- Foot of a legless seat on a bleacher plank. It grips the plank, protects its paint and runs along the underside of a steel rail.
- Rail: 22 mm wide and 361 mm long, its underside to stand 10 mm above the plank.
- Datum: the rail's mid-length. Holes of 5.1 mm in the rail at -150, -50, 50 and 150 take bought blind rivets with heads 14 mm across and 1.8 mm high. Each rivet pulls up on a steel spacer 7 mm across and 3.5 mm long.
- The rail drains through a 4 mm hole at 163.
- No metal may touch the plank, which is 254 mm deep or more.
- Each carries up to 780 N, in sun, rain and frost.
- 120,000 a year, from two-part moulds.

EPDM rubber stands up to sun and frost and grips paint. The skid is compression moulded, 20 mm wide, 348 mm long and 10 mm thick. On the shallowest plank, 780 N over some 4,600 mm² of sole is 0.17 MPa, so it hardly squashes.

Each rivet sits in a 15 mm recess, 6 mm deep from the sole. The 4 mm floor left there is squeezed to the spacer's 3.5 mm, which holds the rubber tight without crushing it. The head then ends 4.7 mm short of the plank. Spacer holes are 6.7 mm, so the rubber grips the 7 mm spacers while the rivets go in.

A solid strip would cure slowly in the middle. Six pockets of 10 x 35 mm, 5 mm deep, are cored from the rail side, leaving about 5 mm of rubber beside and below them. The sole stays unbroken there. A 4 mm hole carries on the rail's drain.

The model, in OpenSCAD:

```openscad
// Skid.

$fn = 96;

SKID_W = 20;
SKID_H = 10;
SKID_L = 348;
SKID_RIVETS = [-150, -50, 50, 150];
SKID_HOLE = 6.7;
// rivet recesses and coring
SKID_FLOOR = 4;
SKID_RECESS = 15;
SKID_CORE = [10, 35];
SKID_CORE_PITCH = 40;
DRAIN_D = 4;
RAIL_DRAIN = 163;

eps = 0.01;

core_points = [
    for (i = [0 : len(SKID_RIVETS) - 2], dy = [-SKID_CORE_PITCH / 2, SKID_CORE_PITCH / 2])
        [0, (SKID_RIVETS[i] + SKID_RIVETS[i + 1]) / 2 + dy]
];

// Rounded block of the given size at z = 0, narrowing down to z = -h;
// the draft carries on above z = 0 by over.
module drafted_block(size, r, h, taper, over = 0) {
    hull()
        for (x = [-1, 1], y = [-1, 1])
            translate([x * (size[0] / 2 - r), y * (size[1] / 2 - r), -h])
                cylinder(h = h + over, r1 = r - h * tan(taper), r2 = r + over * tan(taper));
}

module core() {
    drafted_block(SKID_CORE, r = 2, h = SKID_H / 2, taper = 2, over = eps);
}

module through_hole(d) {
    translate([0, 0, -SKID_H - eps])
        cylinder(h = SKID_H + 2 * eps, d = d);
}

module rivet_hole() {
    through_hole(SKID_HOLE);
    translate([0, 0, -SKID_H - eps])
        cylinder(h = SKID_H - SKID_FLOOR + eps, d = SKID_RECESS);
}

module skid() {
    difference() {
        drafted_block([SKID_W, SKID_L], r = 1, h = SKID_H, taper = 1);

        for (p = core_points)
            translate(p) core();

        for (y = SKID_RIVETS)
            translate([0, y]) rivet_hole();

        translate([0, RAIL_DRAIN]) through_hole(DRAIN_D);
    }
}

skid();
```
